In each wrist joint of a small robot arm, wires run through the middle of a motor shaft that spins at 3,000 rpm. Something has to keep them off it. This part turns with the joint's slow output, and also carries the disc that tells the joint's angle. Distances run back from its front end.

- 0 to 5.5 mm: glued into an 8.1 mm seat, against a lip with a 7.4 mm opening.
- 58.5 to 99.7 mm: inside the spinning shaft, whose bore is 9 mm.
- 100.7 to 104.2 mm: runs in an 8 x 12 x 3.5 mm ball bearing.
- 108.4 to 115.4 mm: the disc's hub, bored to 7.98 mm, is pressed on and pulled off again for service. Its lip, also with a 7.4 mm opening, must meet the rear end, because that sets the disc's 0.4 mm air gap.
- Through it pass two 1.9 mm wires, a 2.2 mm pair, and beforehand the pair's 4 x 4 mm plug.

Three in each arm, 600 a year.

The bearing asks for 8 mm outside, and the plug's diagonal, 5.7 mm, for a good deal of room inside. Drawn 304 tube of 8 x 7 mm gives both: the 0.5 mm steel wall is stiff enough to press a hub on, and 0.5 mm of air is left to the spinning shaft.

It is sawn from stock and ground to 8 mm over its last 15 mm, where bearing and hub sit. The stock is ordered at 8.01 to 8.08 mm, so that there is metal to grind off and the front end still enters its 8.1 mm seat. The hub grips by only 0.02 mm, less than drawn tube varies, and the bearing has to pass the hub's place to reach its own. The length, 115.4 mm, counts most, since both ends stop on lips and so place the disc.

The rear end tapers by 0.1 mm a side over 0.8 mm, so bearing and hub start straight. The bore's edges are broken by 0.2 mm at both ends. That opens them to 7.4 mm, the same as the lips, and the wires meet no sharp step.

The part in FreeCAD (millimetres):

```python
"""Cable tube 14. Its front end lies at z = 26, its rear end at z = -89.4."""

import FreeCAD as App
import Part
from FreeCAD import Vector

BOARD_LIFT = 8


def section(outer, inner):
    """Half section of a turned piece from its outer and inner lines of (radius, z), both rising."""
    points = [Vector(r, 0, z) for r, z in outer + inner[::-1]]
    return Part.Face(Part.makePolygon(points + points[:1]))


def turned(outer, inner):
    return section(outer, inner).revolve(Vector(0, 0, 0), Vector(0, 0, 1), 360)


class Size:
    """One size of joint. z runs toward the output, from the seat of the reducer's flange; the cable comes from +x."""

    def __init__(self, outz, length, stack, brake_od):
        self.top = outz + 8  # flange's face
        self.input = outz + 1 - length  # end of the reducer's input shaft
        self.hub_screw = 20 if stack <= 10 else 25
        self.hub = self.input + 4 - self.hub_screw  # rear of the rotor's seat
        self.wall = self.hub - 5  # inner face of the can's rear wall
        self.back = self.wall - CAN_WALL
        self.carried = brake_od > 50  # the brake covers the place of the standoffs, so the board stands on a plate behind it
        self.board = self.back - (BRAKE_H + BOARD_LIFT if self.carried else STANDOFF)


CAN_WALL = 6
STANDOFF = 20
TUBE_D = 8
TUBE_BORE = 7
TUBE_BREAK = 0.2
BRAKE_H = 14
LIP = 1
TUBE_LEAD = (0.1, 0.8)
CODE_GAP = 1.3
CODE_HUB_L = 8
DRIVER_T = 1.6
SMALL = Size(outz=19, length=52.5, stack=8, brake_od=39)


def tube_end(s):
    return s.board - DRIVER_T - CODE_GAP - CODE_HUB_L + LIP


def tube_lines(s):
    """Its far end has a lead-in for bearing and hub; the bore's edges are broken to spare the wires."""
    r, b, low, high, (taper, lead) = TUBE_D / 2, TUBE_BORE / 2, tube_end(s), s.top - LIP, TUBE_LEAD
    return [(r - taper, low), (r, low + lead), (r, high)], [(b + TUBE_BREAK, low), (b, low + TUBE_BREAK), (b, high - TUBE_BREAK), (b + TUBE_BREAK, high)]


s = SMALL

result = turned(*tube_lines(s))
Part.show(result)
```
